While a hot desiccant bed cools, a small stream of air is led from one valve of the dryer to another. Design the pipe between them; its two flanges exist.

Coordinates are in mm from the middle of the first flange's face, with x pointing away from the first valve and z up.

- First flange: face at (0, 0, 0); the pipe leaves along +x.
- Second flange: face at (364, 92, −253); the pipe arrives going straight down.
- Both flanges are 8 thick with a 38.4 bore, and are welded on. Two M8 screws, 68 apart, go in from the pipe's side.
- Air: up to 14 kPa, under 100 °C.
- A hot duct also joins the two valves, and shifts them slightly as it grows.
- Yearly need: 25.

The ends lie at right angles and are offset sideways by 92 mm, so the pipe must turn twice. I bend it from one length of 38 × 2 mm S235 tube. Mitred pieces would add welds, each a possible leak.

The first bend turns about 19°, toward the second flange. The next turns 90°, straight down. Both have a radius of 115 mm, three times the tube's diameter, so one bending former serves and the wall does not fold.

About 80 mm stays straight at the first flange and 136 mm at the second. That leaves room to weld the flanges on square and to turn the screws behind them. The tube stops 2 mm short of each flange's face, for the weld. The two bends also let the pipe flex a little when the valves shift.

The model, in CadQuery:

```python
"""Bleed supply pipe."""

import cadquery as cq

BLEED_D = 38
DUCT_T = 2
BLEED_R = 115
FLANGE_T, GASKET_T = 8, 2
TOWER_X = -80
LOWER_Z, VALVE_PITCH = 810, 670
UPPER_Z = LOWER_Z + VALVE_PITCH
VALVE_W = 240
VALVE_PLATE_T = 6
VALVE_TAP = 125  # the first flange's middle sits this far above its valve's axis
EXHAUST_Z = 1220
EXHAUST_X = 420
POPPET_FACE = 130
BLEED_Z = 92


def bleed_supply_run():
    """Corners of the tube's middle line, from the first valve to the second. The origin is the tube's end, 2 mm along +x from the first flange's face."""
    x = EXHAUST_X - TOWER_X - VALVE_W / 2 - VALVE_PLATE_T - FLANGE_T - GASKET_T - DUCT_T
    z = EXHAUST_Z + POPPET_FACE + GASKET_T + DUCT_T - UPPER_Z - VALVE_TAP
    return [(0, 0, 0), (100, 0, 0), (x, BLEED_Z, 0), (x, BLEED_Z, z)]


points = bleed_supply_run()
d = BLEED_D
wall = DUCT_T
radius = BLEED_R

path = cq.Wire.makePolygon([cq.Vector(*p) for p in points]).fillet(radius)

result = (
    cq.Workplane("YZ", origin=points[0])
    .circle(d / 2)
    .circle(d / 2 - wall)
    .sweep(path)
)
```
